Design the seat for a robot's elbow reducer. It stands on the elbow's aluminium side plate and also locates the motor's adapter.

Zero is the reducer's seat. The plate's outer face is at −25.5 mm. The reducer has a 146 mm flange, a spigot 116 mm across and 4 mm long, eight M6 screws on a 132 mm circle that reach in 11 mm, and a 6 mm pin on that circle. The adapter seats at −25 mm, with a 92 mm register 3 mm long and five M5 screws at 51.5 mm radius. Its neck passes through the plate, whose hole leaves it 1 mm all round, and stays within a 151 mm circle. The motor's pinion, 32.5 mm across, turns 56.25 mm off the axis; its end screw reaches −9.75 mm. It meshes with an 85 mm gear on the axis. The upper arm's skirt, 159 mm across inside, turns round the seat and reaches down to −16.5 mm. At the joint's zero, a 3 mm pin of the mastering gauge passes through the skirt and 3 mm into the seat's rim, at −8 mm and 155° clockwise from the motor, seen from the reducer.

Torque peaks at 330 N m. The gears run in grease. Per year: 150, one in each robot.

Two seats set the gear mesh here, so both belong in one piece and are bored in one set-up. I turn it from heavy 6061-T6 tube, weld it to the plate, and finish it afterwards.

The outside is 156 mm, which leaves 5 mm round the reducer's flange and a gap of 1.5 mm to the arm's skirt. A recess of 116 mm, 4.5 mm deep, takes the spigot with 0.5 mm to spare at its end. The through bore is 92 mm: it fits the adapter's register and clears the 85 mm gear.

The adapter's seat is sunk 0.5 mm into the back, to the shape of its neck with 0.5 mm of play. It can so be machined after welding without touching the plate.

The pinion needs a pocket of 35 mm diameter, 16 mm deep from that seat. Its floor at −9 clears the end screw by 0.75 mm, and 4 mm of wall stays outside it. Eight M6 threads and a reamed hole face the reducer; five M5 threads face the adapter. A 3 mm hole in the rim takes the gauge's pin.

CAD program (FreeCAD, mm):

```python
"""J3 collar."""

import math
import FreeCAD as App
import Part
from FreeCAD import Vector

FOREARM_ASIDE = 23
UP = Vector(0, 0, 1)
DOWN = Vector(0, 0, -1)
PITCH = {5: 0.8, 6: 1}
LEAD = 0.5  # lead-in chamfer
MARK = (3, 3)  # a pair of these holes stands in line across each joint at its zero, and takes the pins of the mastering gauge
GASKET = 2
COVER = 2


def circle_of(count, radius, z=0, first=0):
    """Points evenly round a circle about z."""
    return [polar(radius, first + 360 * k / count, z) for k in range(count)]


def polar(radius, angle, z=0):
    return Vector(radius * math.cos(math.radians(angle)), radius * math.sin(math.radians(angle)), z)


# The small drive
MOTOR_FRAME = 60
CLOCK = 25
MOTOR_X = 1.25 * (24 + 66) / 2  # module and teeth of the pinion and gear
BODY_R = 58
SPIGOT = 4.5
CASE_COUNT = 8
CASE_R = 66
SEAT_T = 25
SEAT_R = 46
ADAPTER_R = 57
PINION_ROOM = 17.5
ADAPTER_SCREWS = [polar(51.5, a, -SEAT_T) for a in (70, 125, 180, 235, 290)]
PIN = 6
PIN_DEPTH = 8

STOP_AT = 180  # the angle of the reducer's pin from the motor
ADAPTER_BLEND = 11
ADAPTER_NECK_R, ADAPTER_NECK_CORNER, ADAPTER_PLAY = 75.5, 6, 0.5  # the small adapter stays inside this where it passes the elbow's plate, and the collar covers the hole
J3_SEAT = 119.5
HOOD_R = 75
FRAME_R = HOOD_R - COVER - GASKET
J3_COLLAR_R, J3_MOTOR_AT = 78, 180 - CLOCK
J3_COLLAR_T = J3_SEAT - FOREARM_ASIDE - FRAME_R  # the adapter's seat is sunk in its back


def turned(*corners):
    """A section revolved about z, from corners (r, z) or (r, z, chamfer)."""
    points = []
    for k, corner in enumerate(corners):
        here = Vector(corner[0], 0, corner[1])
        if len(corner) == 3:
            for n in (corners[k - 1], corners[(k + 1) % len(corners)]):
                points.append(here + (Vector(n[0], 0, n[1]) - here).normalize() * corner[2])
        else:
            points.append(here)
    face = Part.Face(Part.makePolygon(points + [points[0]]))
    return face.revolve(Vector(0, 0, 0), UP, 360)


def stepped(d, depth, core, end, point, way):
    """A hole of diameter d, then of radius core down to end, with the drill's point."""
    return Part.makeCylinder(d / 2, depth, point, way).multiFuse([
        Part.makeCylinder(core, end, point, way),
        Part.makeCone(core, 0, core * math.tan(math.radians(20)), point + way * end, way),
    ])


def tapped(size, engaged, point, way):
    """A blind thread for a screw that goes in so far, with the tap's lead and the drill's point."""
    depth, core = math.ceil(engaged + 1.6 * PITCH[size]), (size - PITCH[size]) / 2
    return stepped(size, depth, core, depth + 2 * PITCH[size], point, way)


def reamed(d, depth, point, way):
    """A blind dowel hole."""
    return stepped(d, depth, d / 2 - 0.1, depth + 1, point, way)


def arc(centre, radius, start, end):
    """The shorter arc from start to end."""
    middle = centre + (start + end - centre * 2).normalize() * radius
    return Part.Arc(start, middle, end).toShape()


def line(start, end):
    return Part.LineSegment(start, end).toShape()


def adapter_neck(z, height, grow=0):
    """The small adapter's outline where it passes the elbow's plate, drawn square to the motor and then clocked."""
    half = MOTOR_FRAME / 2 + grow
    body, neck = ADAPTER_R + grow, ADAPTER_NECK_R + grow
    blend, round_r, corner_r = ADAPTER_BLEND - grow, ADAPTER_NECK_CORNER + grow, 7 + grow
    motor = polar(MOTOR_X, -CLOCK)
    top, bottom = motor.y + half, motor.y - half
    origin = Vector(0, 0, 0)

    def on_circle(radius, y):
        return Vector(math.sqrt(radius ** 2 - y ** 2), y, 0)

    # centres of the arcs
    top_blend = on_circle(body + blend, top + blend)
    top_round = on_circle(neck - round_r, top - round_r)
    bottom_round = on_circle(neck - round_r, bottom + round_r)
    corner = Vector(motor.x - half + corner_r, bottom + corner_r, 0)

    # the lower blend touches the body and the rounded corner of the motor's frame
    reach = corner.Length
    along = ((body + blend) ** 2 + reach ** 2 - (corner_r + blend) ** 2) / (2 * reach)
    aside = math.sqrt((body + blend) ** 2 - along ** 2)
    ux, uy = corner.x / reach, corner.y / reach
    bottom_blend = Vector(along * ux + aside * uy, along * uy - aside * ux, 0)

    p1 = top_blend * (body / (body + blend))
    p2 = Vector(top_blend.x, top, 0)
    p3 = Vector(top_round.x, top, 0)
    p4 = top_round * (neck / (neck - round_r))
    p5 = bottom_round * (neck / (neck - round_r))
    p6 = Vector(bottom_round.x, bottom, 0)
    p7 = Vector(corner.x, bottom, 0)
    p8 = corner + (bottom_blend - corner) * (corner_r / (corner_r + blend))
    p9 = bottom_blend * (body / (body + blend))
    outline = Part.Wire([
        arc(top_blend, blend, p1, p2),
        line(p2, p3),
        arc(top_round, round_r, p3, p4),
        arc(origin, neck, p4, p5),
        arc(bottom_round, round_r, p5, p6),
        line(p6, p7),
        arc(corner, corner_r, p7, p8),
        arc(bottom_blend, blend, p8, p9),
        Part.Arc(p9, Vector(-body, 0, 0), p1).toShape(),
    ])
    solid = Part.Face(outline).extrude(Vector(0, 0, height))
    solid.rotate(origin, UP, CLOCK)
    solid.translate(Vector(0, 0, z))
    return solid


part = turned(
    (SEAT_R, -J3_COLLAR_T, LEAD + J3_COLLAR_T - SEAT_T),
    (J3_COLLAR_R, -J3_COLLAR_T),
    (J3_COLLAR_R, 0, 1),
    (BODY_R, 0, LEAD),
    (BODY_R, -SPIGOT),
    (SEAT_R, -SPIGOT),
)
part = part.cut(adapter_neck(-J3_COLLAR_T, J3_COLLAR_T - SEAT_T, ADAPTER_PLAY))
part = part.cut(Part.makeCylinder(PINION_ROOM, 16, Vector(MOTOR_X, 0, -SEAT_T)))

# The threads and dowel for the reducer's case, and the adapter's holes
holes = [tapped(6, 11, p, DOWN) for p in circle_of(CASE_COUNT, CASE_R, 0, 180 / CASE_COUNT)]
holes.append(reamed(PIN, PIN_DEPTH + 0.5, polar(CASE_R, STOP_AT), DOWN))
holes += [tapped(5, 10, p, UP) for p in ADAPTER_SCREWS]

# The mastering mark
holes.append(Part.makeCylinder(MARK[0] / 2, MARK[1], polar(J3_COLLAR_R, -J3_MOTOR_AT, -8), polar(-1, -J3_MOTOR_AT)))

for hole in holes:
    part = part.cut(hole)

result = part.removeSplitter()
Part.show(result)
```
